- Second-last gear of a micro servo: 2.5:1 down from the gear before it, then 2.5:1 to the output.
- It runs on a fixed 1.0 mm steel pin. Heights count from the deck at the pin's foot.
- Below it, on the same pin, another gear turns independently; its top is at 1.85 mm.
- Both mates share one axis, 4.4 mm away. The driver has 8 teeth, module 0.3, shift +0.5, from 1.75 to 3.35 mm, above a wheel 7.03 mm across. The output wheel has 20 teeth, module 0.3, shift +0.14, from 3.4 to 6.5 mm, 6.73 mm across.
- Surrounding room: 7.2 mm across up to 3.5 mm high, then 3.44 mm across up to a roof at 6.55 mm.
- Worst load: 0.069 N m at the output, stalled.
- Damp air, greased. 500,000 a year, at low cost.

The output tooth force sizes this gear: 69 / (4.4 x 20/28) = 22 N. The pinion is therefore as tall as the roof allows, 3.1 mm, of which 2.95 mm meshes. With a form factor of about 0.45 the root stress is 22 / (2.95 x 0.3 x 0.45) = 55 MPa. Acetal yields at 65 to 70, so a stall is borne with little to spare. Nylon would lose strength in damp air.

The wheel has 20 teeth and is 1.35 mm thick, which lets it pass between the driver's wheel and the output wheel with 0.15 mm on either side. The pinion has 8 teeth, shifted by +0.5 to thicken their roots.

The bore is 1.02 mm and leaves about 0.47 mm under the roots.

Injection moulding gives both sets of teeth in one shot. The gate sits in a dimple 0.25 mm deep under the wheel, so its stub can't rub on the wheel below.

The part in CadQuery (millimetres):

```python
"""Fourth gear. z = 0 is the underside of its wheel, 1.9 mm above the deck; the mates' axis lies toward +X."""

import math
import cadquery as cq

PLAY = 0.02
LEAD_IN = 0.1
# Teeth: count, module, shift, tip_d, foot_d; the root's round ends at foot_d, or at the base circle
SLOW_PINION = (8, 0.3, 0.5, 3.24, 0)  # on the third and fourth gears
SLOW_WHEEL = (20, 0.3, 0.14, 6.73, 5.75)  # on the fourth and output gears
PRESSURE_ANGLE = 20
FOURTH_FACES = (1.35, 3.1)
GATE_X, GATE_WELL_D, GATE_WELL_DEPTH = 2.0, 1.1, 0.25  # the gate's stub stays below the wheel's face
PIN_B_D = 1.0


def at_angle(r, angle):
    return r * math.cos(angle), r * math.sin(angle)


def involute_teeth(teeth, z, toward, gap=False):
    """The outline of a spur gear at height z, with a tooth, or a gap, pointing at its mate. Each root is one full round."""
    count, module, shift, tip_d, foot_d = teeth
    pressure, step = math.radians(PRESSURE_ANGLE), 2 * math.pi / count
    base, tip = module * count / 2 * math.cos(pressure), tip_d / 2
    foot = foot_d / 2 or base

    def half(r):
        """Half the angle that a tooth takes at radius r."""
        roll = math.acos(base / max(r, base))
        return (math.pi / 2 + 2 * shift * math.tan(pressure)) / count + math.tan(pressure) - pressure - math.tan(roll) + roll

    foot_roll = math.acos(base / foot)
    centre_roll = foot_roll + step / 2 - half(foot)
    root = base * ((1 - math.sin(centre_roll)) / math.cos(centre_roll) + math.tan(foot_roll))
    flank = [foot + (tip - foot) * (k / 4) ** 2 for k in range(5)]
    first = math.radians(toward) + gap / 2 * step
    outline = cq.Workplane("XY", origin=(0, 0, z)).moveTo(*at_angle(foot, first - half(foot)))
    for k in range(count):
        middle = first + k * step
        rising = [at_angle(r, middle - half(r)) for r in flank]
        falling = [at_angle(r, middle + half(r)) for r in reversed(flank)]
        outline = (
            outline.spline(rising[1:], includeCurrent=True)
            .threePointArc(at_angle(tip, middle), falling[0])
            .spline(falling[1:], includeCurrent=True)
            .threePointArc(at_angle(root, middle + step / 2), at_angle(foot, middle + step - half(foot)))
        )
    return outline.close()


def gate_well():
    """A dimple in the underside of a wheel, with the gate on its floor."""
    floor_r = GATE_WELL_D / 2 - GATE_WELL_DEPTH * math.tan(math.radians(20))
    return cq.Workplane(obj=cq.Solid.makeCone(GATE_WELL_D / 2, floor_r, GATE_WELL_DEPTH, cq.Vector(GATE_X, 0, 0)))


faces = FOURTH_FACES
pin_d = PIN_B_D
lower = involute_teeth(SLOW_WHEEL, 0, 0).extrude(faces[0])
upper = involute_teeth(SLOW_PINION, faces[0], 0, gap=True).extrude(faces[1])

gear = (
    lower.union(upper)
    .cut(cq.Workplane("XY").circle((pin_d + PLAY) / 2).extrude(sum(faces)))
    .faces("<Z")
    .edges(cq.selectors.NearestToPointSelector((0, 0, 0)))
    .chamfer(LEAD_IN / 2)
    .cut(gate_well())
)

result = gear
```
